- Connects a small rope drum to its drive shaft in a pull trainer.
- Datum: z = 0 where it rests on a bearing's inner ring, z upward. That ring is 17 across; nothing else of the bearing may be touched.
- Shaft: 12 across, with a parallel key 4 x 4 from z = 0.1 to 10.1, standing 1.5 out of the shaft. A circlip closes the seat at z = 10.2.
- The drum is acetal, moulded round this part from z = 1.7 to 10.2. Its nave is 29.6 across at the bottom, and at least 1.5 of plastic must remain all round.
- The drum must neither turn nor slide on it.
- Torque: 3.8 N m from the rope, 12 N m at the motor's peak, in both directions.
- 1,000 a year, for use in dry rooms.

Acetal alone would not survive on the key. At 12 N m the key pushes with 12 / 0.006 = 2,000 N on 15 mm², or 133 MPa. A steel hub takes that and hands it to the plastic over a larger area.

Hexagon bar does this without milling. C45, 22.2 mm across flats, is turned and bored, and the keyway is broached. The flats carry the torque into the moulding at about 22 MPa at the peak and 7 MPa from the rope. Over its corners the hexagon is 25.7 mm, which leaves about 2 mm of plastic.

A groove 2 mm wide, turned to 20 mm across, fills with plastic and stops the drum from sliding. Between the groove and the keyway's corners 1.9 mm of steel remains.

The foot is turned down to 15.2 mm for the first 1.7 mm, so it rests on the bearing's inner ring only. The hub is 10.2 mm high and fills the seat up to the circlip.

The part in build123d (millimetres):

```python
"""Drum hub. The foot, z = 0 in the brief, lies at z = 139.3 here; z points upward in both."""

import math
from build123d import *

AXIS_Z = 160
SHAFT_D = 12
BEVEL_FRONT = 10.5
BEVEL_HUB = 20.7
KEY_SIZE = (4, 4, 10)
KEYWAY_HUB = 1.8
DRUM_HEX = 22.225
UP = (Align.CENTER, Align.CENTER, Align.MIN)
CUT = Mode.SUBTRACT


def lean(height, degrees):
    return height * math.tan(math.radians(degrees))


def level(z):
    return Plane.XY.offset(z)


def section(*points):
    """Half section (radius, height) of a round piece."""
    with BuildSketch(Plane.XZ) as half:
        Polygon(*points, align=None)
    return half.sketch


def boss(d, root, tip, draft=1.0, mode=Mode.ADD):
    """A round boss, or a cored hole, d across at the height tip and widening toward root."""
    wide = d / 2 + lean(abs(tip - root), draft)
    with Locations((0, 0, min(root, tip))):
        if draft:
            Cone(*((wide, d / 2) if root < tip else (d / 2, wide)), abs(tip - root), align=UP, mode=mode)
        else:
            Cylinder(d / 2, abs(tip - root), align=UP, mode=mode)


def keyed_bore(play):
    with BuildSketch() as hole:
        Circle(SHAFT_D / 2 + play)
        Rectangle(SHAFT_D / 2 + KEYWAY_HUB, KEY_SIZE[0] + 0.04, align=(Align.MIN, Align.CENTER))
    return hole.sketch


HUB_FOOT, HUB_END = AXIS_Z - BEVEL_HUB, AXIS_Z - BEVEL_FRONT
HUB_NOSE, HUB_GROOVE = (7.6, HUB_FOOT + 1.7), (10, HUB_END - 5, HUB_END - 3)  # radius, heights


def hub_blank():
    """The drum's steel hub: the hexagon drives the moulding, and the groove holds it on."""
    r, low, high = HUB_GROOVE
    with BuildPart() as hub:
        with BuildSketch(level(HUB_NOSE[1])):
            RegularPolygon(DRUM_HEX / 2, 6, major_radius=False)
        extrude(amount=HUB_END - HUB_NOSE[1])
        boss(2 * HUB_NOSE[0], HUB_FOOT, HUB_NOSE[1], 0)
        revolve(section((r, low), (DRUM_HEX, low), (DRUM_HEX, high), (r, high)), Axis.Z, mode=CUT)
    return hub.part


with BuildPart() as hub:
    add(hub_blank())
    extrude(Pos(0, 0, HUB_FOOT) * keyed_bore(0.015), HUB_END - HUB_FOOT, mode=CUT)

result = hub.part
```
